A robot arm has a service hatch through which fitters reach its cable harness. The hatch needs a seal that survives being opened many times.

Take the hatch's centre as datum. The lid is 2 mm aluminium sheet, 80 × 104 mm with 8 mm corners. It closes a cast hole of about 47.25 × 71.25 mm with 12 mm corners, in a flat milled face. Four M4 screws at (±32, ±44) hold it. The arm moves and may stand at any angle, in welding dust and occasional splashes; the protection aimed at is IP54. Oil and grease can reach the seal from inside. Plan for 2,000 a year, plus spares.

Oil rules out plain rubber, and repeated opening rules out a liquid sealant, so this is a loose gasket of nitrile sheet. At 1 mm it takes up the unevenness of a thin lid, and seats at about 0.8.

It covers the whole land between lid edge and hole: 80 × 104 outside, 48 × 72 inside, with the same corner radii as its neighbours. The band is 16 wide. A narrower one would seal too, but would twist while the fitter hangs it on the screws. The window is nearly 0.4 mm larger than the cast hole on each side, so no rubber stands into it where cables are pulled through.

The four 4.5 mm holes keep 5.75 mm of rubber to the outer edge. One stroke of a steel-rule die cuts outline, window and holes together.

The model, in FreeCAD:

```python
"""Hatch gasket."""

import FreeCAD as App
import Part
from FreeCAD import Vector


def centred(size, r, thickness):
    box = Part.makeBox(size[0], size[1], thickness, Vector(-size[0] / 2, -size[1] / 2, 0))
    corners = [e for e in box.Edges if e.BoundBox.ZLength > thickness / 2]
    return box.makeFillet(r, corners)


CLEAR = 4.5  # M4
GASKET_T = 1
SQUARE = [(1, 1), (-1, 1), (-1, -1), (1, -1)]
HATCH_OUTLINE, HATCH_HOLE = (80, 104), (48, 72)


def plate(blank, thickness, holes=(), windows=()):
    """A flat blank with holes (x, y, diameter) and windows."""
    drills = [Part.makeCylinder(d / 2, thickness, Vector(x, y, 0)) for x, y, d in holes]
    return blank.cut([*windows, *drills])


holes = [(32 * x, 44 * y, CLEAR) for x, y in SQUARE]
windows = [centred(HATCH_HOLE, 12, GASKET_T)]

result = plate(centred(HATCH_OUTLINE, 8, GASKET_T), GASKET_T, holes, windows)
Part.show(result)
```
